Two insulation blankets on a space arm's elbow need an earthing point outside the cloth. The metal nearest to them is a thin rim, so a separate post has to carry the tag.

Datum: the rim's flat brim, z = 0, up toward the blanket. The rim is aluminium, painted white; its brim is 1.5 mm thick, with a slot centred 76.6 mm from the elbow axis: 3.3 mm wide radially, 10 mm long between its round ends. Below it the rim's inner wall, at 78.5 mm radius, goes down to z = -14. A drum of 72.5 mm radius turns inside. The blanket's outside is at 74.5 mm radius, from z = 2.5 up.

The tag takes an M3 screw and a 7 mm washer, from outside. Keep below z = 15. Allow a 20 N pull at the screw. The path to the rim must conduct. Eight a year.

The brim is too thin to hold a post by itself, so the post goes through it. Its tenon reaches 12 mm down, within 0.4 mm of the rim's wall, which gives a long bonded joint. Silver-filled epoxy makes that joint conduct.

The post is a flat bar, 10 mm wide and 3 mm thick. It leaves 0.15 mm each side in the slot for the epoxy. At 75.1 to 78.1 mm radius it clears the blanket by 0.6 mm and the turning drum by 2.6 mm.

Above the brim it stands 12 mm, with an M3 thread through it at 7.5 mm. The washer fits under the top, whose corners are rounded by 4 mm to spare the cloth. A 20 N pull gives 20 × 7.5 / 15 mm³ = 10 MPa at the brim.

It is milled from 7075-T6, which takes a good short thread. White paint covers it except on the tenon and under the tag. The rim's own paint would insulate the joint, so the slot and the wall beside the tenon must be bare metal before the post is bonded in.

The model, in build123d:

```python
"""Earth post."""

from collections import namedtuple
from build123d import *

PITCH = {2.5: 0.45, 3: 0.5, 4: 0.7, 5: 0.8, 6: 1}
CORE = {2.5: 2.05, 3: 2.5, 4: 3.3, 5: 4.2, 6: 5}
SINK = 6.72  # head of an M3 countersunk screw, ISO 10642
DOWN = (0, 0, -1)
Holes = namedtuple("Holes", "kind d depth at way blind", defaults=[DOWN, False])
POST_SIZE = (3, 10, 12)
POST_SCREW_Z = 7.5
POST_TENON = 12
FROM_TOP = (Align.CENTER, Align.CENTER, Align.MAX)


def drill(*patterns):
    """Cuts patterns of holes into the piece in hand. Threads are plain, at their major diameter."""
    for holes in patterns:
        with Locations(*[Plane(origin=p, z_dir=-Vector(holes.way)).location for p in holes.at]):
            Cylinder(holes.d / 2, holes.depth, align=FROM_TOP, mode=Mode.SUBTRACT)
            if holes.kind == "tap" and holes.blind:
                Cylinder(CORE[holes.d] / 2, holes.depth + 3 * PITCH[holes.d], align=FROM_TOP, mode=Mode.SUBTRACT)
            if holes.kind == "ream" and holes.blind:
                Cylinder(holes.d / 2 - 0.05, holes.depth + 1, align=FROM_TOP, mode=Mode.SUBTRACT)
            if holes.kind == "sink":
                Cone(holes.d / 2, SINK / 2, (SINK - holes.d) / 2, align=FROM_TOP, mode=Mode.SUBTRACT)


POST_TAP = Holes("tap", 3, POST_SIZE[0], [(POST_SIZE[0] / 2, 0, POST_SCREW_Z)], (-1, 0, 0))


def post_outline():
    with BuildSketch(Plane.YZ) as outline:
        with Locations((0, -POST_TENON)):
            Rectangle(POST_SIZE[1], POST_TENON + POST_SIZE[2], align=(Align.CENTER, Align.MIN))
        fillet(outline.vertices().group_by(Axis.Y)[-1], 4)
    return outline.sketch


with BuildPart() as post:
    extrude(post_outline(), POST_SIZE[0] / 2, both=True)
    drill(POST_TAP)

result = post.part
```
